The aluminium pressure chamber of a soldering oven stands on two steel frame tubes. A spacer at each of its four fixing points sets its height.

- The chamber's flat underside lies 10 mm above the tubes.
- The tubes are 40 mm square mild steel with a 2 mm wall and 4 mm corner radii. The fixing points lie on their centrelines.
- At each point an M10 screw comes up from inside the tube, through its upper wall, into the chamber.
- Chamber, lid and locks weigh about 75 kg. Each screw may be tightened to 25 kN.
- The spacers must stay in place while the chamber is lowered on to them from above.
- The chamber's walls stay below 60 °C.
- 120 are needed each year.

Weight is no issue here: 75 kg on four points is 184 N each. The screw's 25 kN decides the size, because it presses the spacer against aluminium.

A plain ring, 30 mm outside with an 11 mm bore, has 612 mm² of face. That makes 41 MPa, far below the 240 MPa or so at which 6061-T6 yields. The tube's flat is 32 mm wide, so 30 mm is about as large as a ring can be and still lie fully on it. The bore gives the M10 screw 1 mm of play for frame tolerances.

Loose rings would shift as the chamber comes down. These are welded to the tubes beforehand, so they are S235 like the frame and are painted with it.

They are turned from bar, parted off and faced to 10 mm. Facing matters, since four unequal heights would leave the chamber rocking until the screws strained the frame.

CAD program (CadQuery, mm):

```python
"""Chamber spacer."""

import cadquery as cq

CLEAR = {3: 3.4, 4: 4.5, 5: 5.5, 6: 6.6, 8: 9, 10: 11, 20: 20.5}
TUBE = 40
BEAM_Z = 855
RAIL_Z = BEAM_Z + TUBE
SEAL_Z = 1075
CHAMBER_H = 150
SPACER_D, SPACER_H = 30, SEAL_Z - CHAMBER_H - RAIL_Z - TUBE / 2


def make_sleeve(outside, bore, length):
    """A plain ring, standing on z = 0."""
    return cq.Workplane("XY").circle(outside / 2).circle(bore / 2).extrude(length)


result = make_sleeve(SPACER_D, CLEAR[10], SPACER_H)
```
